A climbing robot of about 93 kg is parked on the four tall legs of a wheeled stand; two short legs stand behind them. This piece ties a front leg to the rear leg on the same side, once low down and once near the top.

- Legs: steel tube, 38.1 mm outside, 1 mm wall, axes parallel and 760 mm apart. The joint is permanent.
- At the upper level a 25.4 mm tube leaves each leg at the same height, at right angles, toward the robot.
- At the lower level a brace and a stretcher are welded to the inner side, 363 and 540 mm from the front leg's axis.
- The robot's side stands 59 mm inside the line of the legs.
- The robot's weight goes straight down the legs. This piece sees only pushing and jolts: take 150 N along it.
- Used in the workshop and outdoors. Eight a year.

No weight passes through this tie, so it can be thin. I take 25.4 mm steel tube with a 0.8 mm wall. Its section is π × 24.6 × 0.8 = 62 mm², so 150 N gives 2.4 MPa. Mild steel welds directly to the legs.

The tube is sawn 728 mm long and each end is notched to the leg's 38.1 mm diameter. The notch doesn't run right out to the tube's flanks. A small flat from the saw cut stays there, up to 1.8 mm off the leg, and the weld fills it. In return the ends have no thin, sharp points to burn away.

Welding closes both ends, so a 4 mm hole through the lower wall at mid-length lets the hot air out. Facing down, it doesn't collect rain. The same piece serves both levels and both sides.

The model, in build123d:

```python
"""Stand rail."""

from math import sqrt
from build123d import *

VENT = 4
STAND_FRONT = -250
STAND_REAR = 510
LEG_D = 38.1
STAND_D = 25.4
STAND_TIE_WALL = 0.8  # rails, stretcher and braces carry none of the robot's weight
COPE_LAND = 6
LOW = (Align.CENTER, Align.CENTER, Align.MIN)
HIGH = (Align.CENTER, Align.CENTER, Align.MAX)
CUT = Mode.SUBTRACT


def disc(d, z0, z1, at=((0, 0),), mode=Mode.ADD):
    """Round bosses or bores along z in the open part."""
    with Locations(*[(x, y, z0) for x, y in at]):
        Cylinder(d / 2, z1 - z0, align=LOW, mode=mode)


def drilled(d, depth, points, out):
    """Holes into the face that looks along out."""
    with Locations(*[Plane(p, z_dir=out) for p in points]):
        Cylinder(d / 2, depth, align=HIGH, mode=CUT)


def cope_setback(d, mate):
    """How far from its mate's axis a coped tube is sawn."""
    return max(COPE_LAND, round(sqrt(mate ** 2 - d ** 2) / 2 + 1.5))


d = STAND_D
wall = STAND_TIE_WALL
span = STAND_REAR - STAND_FRONT
mate = LEG_D
ends = 2

back = cope_setback(d, mate)
with BuildPart() as p:
    with BuildSketch(Plane.YZ.offset(back)):
        Circle(d / 2)
        Circle(d / 2 - wall, mode=CUT)
    extrude(amount=span - ends * back)
    disc(mate, -d, d, [(0, 0), (span, 0)][:ends], CUT)
    if ends == 2:
        drilled(VENT, d / 2, [(span / 2, 0, -d / 2)], (0, 0, -1))

result = p.part
```
